In a push rod's load brake, this piece turns between a sintered hub and a thrust bearing, and 6000 N clamps all three. Measured back from the hub's face, which is 24 mm across, a 19 mm pilot stands out 2.5 mm, a lock nut 18.5 mm across its corners follows, and the screw's end reaches 15.5 mm. The thrust bearing has a 15 mm bore, and its washer may sit up to 25 mm back. A wrap spring 20.8 mm long surrounds the piece: it slips on it in lifting and locks it in lowering, while the hub's greased face drags round on the end with up to 5.2 N m. Make 50,000 a year.

Two surfaces rub under load, the rim and the outside, so the drum is 16MnCr5, case hardened to 58 HRC and ground where it fits or rubs. Cold extrusion suits the cup, which has no undercut.

It is 24 mm across, to match the hub's face, and bored to 19.1 mm to run on the pilot and clear the lock nut. The rim's area is 166 mm², so 6000 N gives 36 MPa. The cup is 16.5 mm deep, which leaves 1 mm behind the screw's end.

A 4.5 mm floor brings the length to 21 mm, just enough for the spring. Behind it a 15 mm nose, 2.5 mm long, centres the bearing's washer, with a 0.3 mm fillet at its root.

CAD program (FreeCAD, mm):

```python
"""Brake drum. A cup round the lock nut. Its rim runs on the hub's pilot and face, and its nose carries the thrust bearing's shaft washer.
z = 0 is the back face, which bears on that washer, and z runs forward to the rim, which meets the hub's face at z = 21."""

import FreeCAD as App
import Part
from FreeCAD import Vector

HUB_D = 19
REAR_BORE = 15
DRUM_D, DRUM_L, DRUM_BORE, DRUM_DEPTH, DRUM_NOSE = 24, 21, HUB_D + 0.1, 16.5, (REAR_BORE, 2.5)


def turned(points):
    """A solid of revolution about z from (diameter, z) corners."""
    corners = [Vector(d / 2, 0, z) for d, z in points]
    profile = Part.Face(Part.makePolygon(corners + corners[:1]))
    return profile.revolve(Vector(0, 0, 0), Vector(0, 0, 1), 360)


(nose_d, nose_l), floor = DRUM_NOSE, DRUM_L - DRUM_DEPTH
blank = turned([(0, -nose_l), (nose_d - 1, -nose_l), (nose_d, 0.5 - nose_l), (nose_d, 0), (DRUM_D - 1, 0), (DRUM_D, 0.5), (DRUM_D, DRUM_L),
                (DRUM_BORE, DRUM_L), (DRUM_BORE, floor + 1), (DRUM_BORE - 2, floor), (0, floor)])

# the corner between the nose and the drum's back face
corner = [
    e for e in blank.Edges
    if isinstance(e.Curve, Part.Circle)
    and abs(e.Curve.Radius - nose_d / 2) < 1e-6
    and abs(e.Curve.Center.z) < 1e-6
]
drum = blank.makeFillet(0.3, corner)

result = drum
Part.show(result)
```
